This is the pressure housing round the gears of a gear pump, and it carries both pipe flanges. Measure from the point where the two port axes cross the shaft axis.

- Ports: one up, one sideways, drilled to ASME B16.5 Class 150, 1-1/2 in, 38 mm bore, faces at 101.6 mm.
- Rotor: 82.26 mm across, from 24.5 mm on the drive side to 8.5 mm on the head side. It wants 0.10 to 0.30 mm on diameter.
- Bracket and head: each centres on an 82.45 mm pilot. Their joint faces stand at 47.5 mm (drive side) and 30.91 mm (head side), each with a gasket 0.41 mm thick when tight.
- Each is held by eight M8 screws on a 106 mm circle, which reach up to 11.1 mm into the case.
- Each port needs an M10 x 1 gauge tapping.

Chemicals and syrups at 80 °C, 10 bar, tested at 15. We make 600 a year.

Cut from solid, this shape needs a 127 x 165 x 165 mm block, 28 kg of stainless. At 600 a year I investment-cast it in 316 and machine only the bore, faces and holes.

One straight 82.5 mm bore takes both pilots and the rotor, so they share an axis. It leaves the rotor 0.24 mm on diameter, and 1 mm chamfers lead the pilots in.

The end rims are 121 mm across and 18 mm thick. That holds 13 mm of M8 thread plus the drill's run-out, 16.9 mm in all. Between them the body narrows to a 99 mm waist, set 2.5 mm toward the ports. Its thinnest wall is 5.75 mm, where 15 bar gives 1.5 x 41.25 / 5.75 = 11 MPa.

The necks are 56 mm across, with 9 mm walls. A 17 mm boss beside each neck gives the gauge plug a flat face and full thread, and its drilling breaks into the port.

The model, in CadQuery:

```python
"""Case."""

from math import hypot, radians, sqrt, tan
import cadquery as cq

JOINT_X = -47.5
GASKET_T, SQUEEZE = 0.5, 0.09  # PTFE sheet, and what the screws take off it
GAP = GASKET_T - SQUEEZE
CASE_FRONT, CASE_BACK = JOINT_X + GAP, 30.5
CASE_BORE = 82.5
FLANGE_D, FLANGE_T, FLANGE_PCD, FLANGE_HOLE, FLANGE_EDGE = 127, 14.3, 98.4, 16, 1.2
PORT_H, PORT_D, NECK_D = 101.6, 38, 56
WAIST_OFF, MOUTH = 2.5, 1  # the waist is thinner away from the ports; the pilots' lead-in
RIM_D, RIM_L, WAIST_D, SADDLE_W, BLEND = 121, 18, 99, 65, 3
SCREWS = 8
SCREW_PCD = 106
SCREW_D = 8
SCREW_TAP = 13
PLUG_D, PLUG_L, PLUG_H, PLUG_OUT, PLUG_BOSS = 10, 8, 47, 43, 17  # M10x1 gauge ports
PORTS = (cq.Plane.named("XY"), cq.Plane.named("XZ"))


def tapped(d, pitch, thread, drilled=None):
    """A blind tapped hole, down from the origin."""
    core, drilled = round(d - pitch + 0.01, 1), drilled or thread + 1.5 * pitch
    point = core / 2 * tan(radians(31))
    return (
        cq.Workplane("XZ")
        .polyline([
            (0, -drilled - point),
            (core / 2, -drilled),
            (core / 2, -thread),
            (d / 2, -thread),
            (d / 2, 0),
            (0, 0),
        ])
        .close()
        .revolve(360, (0, 0), (0, 1))
        .val()
    )


PLUG_PLANES = (
    cq.Plane.named("ZX", (0, PLUG_OUT, PLUG_H)),
    cq.Plane.named("YX", (0, -PLUG_H, -PLUG_OUT)),
)


def waist_pocket(side):
    """What is left out between the rims and the port saddles: -1 between the ports, 1 away from them."""
    saddle, inner, outer = SADDLE_W / 2, WAIST_D / 2, RIM_D / 2 + 2 * BLEND
    diagonal = sqrt(0.5)
    off = WAIST_OFF * diagonal
    low = off + sqrt(inner**2 - (saddle + side * off) ** 2)
    high = sqrt(outer**2 - saddle**2)
    inner_mid = side * (inner - side * WAIST_OFF) * diagonal
    outer_mid = side * outer * diagonal
    return (
        cq.Workplane("YZ", origin=(CASE_FRONT + RIM_L, 0, 0))
        .moveTo(side * saddle, low)
        .threePointArc((inner_mid, -inner_mid), (-low, -side * saddle))
        .lineTo(-high, -side * saddle)
        .threePointArc((outer_mid, -outer_mid), (side * saddle, high))
        .close()
        .extrude(CASE_BACK - CASE_FRONT - 2 * RIM_L)
        .edges()
        .filter(lambda e: min(hypot(v.Y, v.Z) for v in e.Vertices()) < RIM_D / 2)
        .fillet(BLEND)
    )


def case_body():
    length = CASE_BACK - CASE_FRONT
    body = cq.Workplane("YZ", origin=(CASE_FRONT, 0, 0)).circle(RIM_D / 2).extrude(length + RIM_L)
    back, blend = PORT_H - FLANGE_T, BLEND + 1
    for port in PORTS:
        neck = (
            cq.Workplane(cq.Plane(port.origin, port.zDir, port.xDir))
            .moveTo(0, 0)
            .lineTo(0, NECK_D / 2)
            .lineTo(back - blend, NECK_D / 2)
            .tangentArcPoint((back, NECK_D / 2 + blend), relative=False)
            .lineTo(back, FLANGE_D / 2 - FLANGE_EDGE)
            .lineTo(back + FLANGE_EDGE, FLANGE_D / 2)
            .lineTo(PORT_H - FLANGE_EDGE, FLANGE_D / 2)
            .lineTo(PORT_H, FLANGE_D / 2 - FLANGE_EDGE)
            .lineTo(PORT_H, 0)
            .close()
            .revolve(360, (0, 0), (1, 0))
        )
        body = body.union(neck)
    body = body.edges("%BSPLINE").fillet(blend)
    body = body.cut(
        cq.Workplane("YZ", origin=(CASE_BACK, 0, 0)).circle(RIM_D / 2 + BLEND + 2).extrude(RIM_L)
    )
    for side in (-1, 1):
        body = body.cut(waist_pocket(side))
    for plane in PLUG_PLANES:
        body = body.union(cq.Workplane(plane).circle(PLUG_BOSS / 2).extrude(-PLUG_OUT))
    return body


case = case_body()

case = case.cut(
    cq.Workplane("XY")
    .polyline([
        (CASE_FRONT, 0),
        (CASE_FRONT, CASE_BORE / 2 + MOUTH),
        (CASE_FRONT + MOUTH, CASE_BORE / 2),
        (CASE_BACK - MOUTH, CASE_BORE / 2),
        (CASE_BACK, CASE_BORE / 2 + MOUTH),
        (CASE_BACK, 0),
    ])
    .close()
    .revolve(360, (0, 0), (1, 0))
)

for port in PORTS:
    case = case.cut(cq.Workplane(port).circle(PORT_D / 2).extrude(PORT_H))
    case = (
        case.copyWorkplane(cq.Workplane(port).workplane(offset=PORT_H))
        .polarArray(FLANGE_PCD / 2, 45, 360, 4)
        .cskHole(FLANGE_HOLE, FLANGE_HOLE + 2, 90, depth=FLANGE_T + 1)
    )

screw_hole = tapped(SCREW_D, 1.25, SCREW_TAP)
for name, x in (("YZ", CASE_BACK), ("ZY", CASE_FRONT)):
    case = case.cut(
        cq.Workplane(name, origin=(x, 0, 0))
        .polarArray(SCREW_PCD / 2, 180 / SCREWS, 360, SCREWS)
        .eachpoint(lambda loc: screw_hole.moved(loc), True)
    )

plug_hole = tapped(PLUG_D, 1, PLUG_L + 3, PLUG_OUT - PORT_D / 4)
for plane in PLUG_PLANES:
    case = case.cut(cq.Workplane(obj=plug_hole.moved(cq.Location(plane))))

result = case
```
